A robot's wrist must come off its forearm for service, without disturbing the bonded forearm tube. This part ends the tube and receives the wrist.

Datum: the open end of the wrist's collar; distances run along the forearm.
- Wrist side: the collar is 107 mm outside, with an 86 mm bore free for 45 mm. Eight countersunk holes for M5 screws lie 12 mm inside its end, at 10° and at every 45° from 45° to 315°. The uneven one makes the wrist fit one way only.
- Forearm side: a drawn aluminium tube, 90 mm outside and up to 0.4 mm off size, ending 14 mm from the datum. A 5 mm pin sets its angle, 33 mm from the datum, at 210°.
- Cables with plugs pass through the middle.
- Worst load: 459 N m of twist.
- 120 a year; the outside is visible.

The twist sizes both joints. At the wrist it shares out over eight M5 screws at 43 mm radius: 459/(0.043 × 8) = 1.33 kN each, or 94 MPa over the thread's stress area. The screws go into a 24 mm long spigot, 85.92 mm across, that slides into the collar. Its 6 mm wall gives them seven turns of thread and leaves a 74 mm way for the cables.

The tube is bonded, because welding would soften it. Its socket is 46 mm deep, so the glue sees only 0.8 MPa. A bore of 90.6 mm accepts a tube that is off size and still leaves room for epoxy. A step stops the tube's end, and a reamed hole takes the pin.

Everything is round, so it is turned from heavy 6061 tube, with the radial holes drilled in a jig. Outside it continues the collar's 107 mm. Two shallow grooves run round the sleeve.

CAD program (FreeCAD, mm):

```python
"""Forearm socket."""

import math

import FreeCAD as App
import Part
from FreeCAD import Vector

EDGE = 0.5  # lead-in chamfer
BREAK = 0.4  # of the cut edges that a hand meets
PILOT_PLAY = 0.08
LINK_BOND = 0.6
MOUNT_COUNT = 12
FOREARM_TUBE = (90, 2.5)
SLEEVE_D = 107
WRIST_COLLAR = 62
SOCKET_END = 122
SOCKET_DEPTH = 46
TUBE_STOP = 1.5
SOCKET_SPIGOT, SOCKET_SCREWS = (86, 24, 6), (10, *range(45, 360, 45))  # diameter, length, wall; unevenly spaced, so that the wrist goes on one way only
LINK_PIN = 5
FOREARM_PIN_BACK = 27


def radial_hole(r, angle, z, d, depth):
    """A cutter from radius r inward, which also stands 1 mm out of the surface."""
    a = math.radians(angle)
    out = Vector(math.cos(a), math.sin(a), 0)
    return Part.makeCylinder(d / 2, depth + 1, out * (r + 1) + Vector(0, 0, z), -out)


def chamfered(points):
    """Corners (r, z), with each (r, z, chamfer) broken into two."""
    result = []
    for before, p, after in zip(points[-1:] + points[:-1], points, points[1:] + points[:1]):
        if len(p) == 2:
            result.append(p)
            continue
        for q in (before, after):
            share = p[2] / math.dist(p[:2], q[:2])
            result.append((p[0] + (q[0] - p[0]) * share, p[1] + (q[1] - p[1]) * share))
    return result


def half_section(points):
    corners = [Vector(r, 0, z) for r, z in chamfered(points)]
    return Part.Face(Part.makePolygon(corners + corners[:1]))


SOCKET_R = (FOREARM_TUBE[0] + LINK_BOND) / 2


def tube_socket(length):
    return [(SLEEVE_D / 2, length, 1.5), (SOCKET_R, length, 1), (SOCKET_R, length - SOCKET_DEPTH), (SOCKET_R - TUBE_STOP, length - SOCKET_DEPTH)]


def sleeve_grooves(length):
    """Root radius, from and to."""
    return [(SLEEVE_D / 2 - 1.5, length - back - 3, length - back) for back in (40, 14)]


SOCKET_SCREW_Z = WRIST_COLLAR - SOCKET_SPIGOT[1] / 2


def forearm_socket_section():
    """z runs from the collar's wrist end toward the forearm; the datum, the collar's open end, lies at z = 62."""
    spigot, end, bore = (SOCKET_SPIGOT[0] - PILOT_PLAY) / 2, WRIST_COLLAR - SOCKET_SPIGOT[1], SOCKET_SPIGOT[0] / 2 - SOCKET_SPIGOT[2]
    grooves = []
    for root, z0, z1 in sleeve_grooves(SOCKET_END):
        grooves += [(SLEEVE_D / 2, z0, BREAK), (root, z0), (root, z1), (SLEEVE_D / 2, z1, BREAK)]
    return [(bore, end, EDGE), (spigot, end, 1), (spigot, WRIST_COLLAR), (SLEEVE_D / 2, WRIST_COLLAR, EDGE), *grooves,
            *tube_socket(SOCKET_END), (SOCKET_R - TUBE_STOP, WRIST_COLLAR + 4), (bore, WRIST_COLLAR + 4, EDGE)]


def forearm_socket_holes():
    screws = [radial_hole(SOCKET_SPIGOT[0] / 2, angle, SOCKET_SCREW_Z, 5, SOCKET_SPIGOT[2] + 0.5) for angle in SOCKET_SCREWS]
    return [*screws, radial_hole(SLEEVE_D / 2, 180 + 360 / MOUNT_COUNT, SOCKET_END - FOREARM_PIN_BACK, LINK_PIN, 10)]


collar = half_section(forearm_socket_section()).revolve(Vector(0, 0, 0), Vector(0, 0, 1), 360)

result = collar.cut(forearm_socket_holes())
Part.show(result)
```
